Behind the load of a carton clamp there has to be a surface that two stacked cartons, 1,460 mm high together, can lean on. Four M8 cap screws hold it to the clamp's frame, driven from the cartons' side into tapped holes at 155 either side of the middle, in two rows 525 apart. Measured from the lower row, the cartons' underside and the floor are 57 below when the clamp is right down. Two upright steel tubes, 30 wide, will be welded behind it, 190 either side of the middle. The clamp's arms close to 570 apart. The 400 kg load presses on it at 0.9 m/s², about 360 N. It hangs far ahead of the front axle, so weight counts. 30 a year.

Cartons need a broad, smooth face, and 360 N is little, so a 4 mm sheet of S235 is enough with the two tubes behind it. It is 410 wide, which covers the tubes and stays well inside the closed arms.

It is 1,750 high. The lower edge is 37 below the lower screws, 20 off the floor at the lowest, and the upper edge stands about 310 above the top carton, so that one can't tip back over it.

To save weight the laser cuts 96 slanting slots of 84 x 27. They take out 28 % of the area, 6.4 kg of 22.5. The webs between them stay wide enough to spread the load on the cardboard. Four countersunk holes take the M8 screws, and corners of 30 keep the sheet from tearing cartons.

In plain holes the heads of cap screws stand 8 proud of the face and dent the cartons. So the holes are countersunk at 90° to 18 on the cartons' side, which leaves them 10 wide at the back, and the clamp's designer is asked for countersunk M8 x 20 screws in place of the cap screws. Those heads are 5 deep and the sheet is only 4, so the threads behind it need a 90° chamfer to 10.5, which is asked of the same designer. Countersunk heads also leave no play for a frame that has drawn in welding, so its threads are to be marked out through a plate once it is welded.

The part in build123d (millimetres):

```python
"""Backrest plate.

x runs across from the middle, y up from the floor with the clamp at its travelling height, which puts the lower screws at y = 337.5.
The cartons lean on the face at z = 4.
"""

from build123d import *

CLAMP_Z = 600
CLAMP_H = 510
SHELF_T = 15
SHELF_Z = (CLAMP_Z - CLAMP_H / 2 - SHELF_T, CLAMP_Z + CLAMP_H / 2)
REST_T = 4
REST_HALF = 205
REST_Z = (300, 2050)
REST_SCREWS = (-155, 155)
SINK_D = 18  # countersunk M8 heads lie flush
CUT = Mode.SUBTRACT


def span(x0, x1, y0, y1, r=0, mode=Mode.ADD):
    with Locations(((x0 + x1) / 2, (y0 + y1) / 2)):
        if r:
            RectangleRounded(abs(x1 - x0), abs(y1 - y0), r, mode=mode)
        else:
            Rectangle(abs(x1 - x0), abs(y1 - y0), mode=mode)


def holes(d, points, about=(0, 0)):
    with Locations(*[(x + about[0], y + about[1]) for x, y in points]):
        Circle(d / 2, mode=CUT)


with BuildPart() as part:
    with BuildSketch():
        span(-REST_HALF, REST_HALF, *REST_Z, 30)
        with Locations((0, 1140)), GridLocations(72, 66, 4, 24):
            SlotOverall(84, 27, rotation=-50, mode=CUT)
        holes(9, [(y, z + SHELF_T / 2) for z in SHELF_Z for y in REST_SCREWS])
    extrude(amount=REST_T)
    with Locations(*[(y, z + SHELF_T / 2, REST_T) for z in SHELF_Z for y in REST_SCREWS]):
        CounterSinkHole(9 / 2, SINK_D / 2, counter_sink_angle=90)  # opens the holes to 10 at the back

result = part.part
```
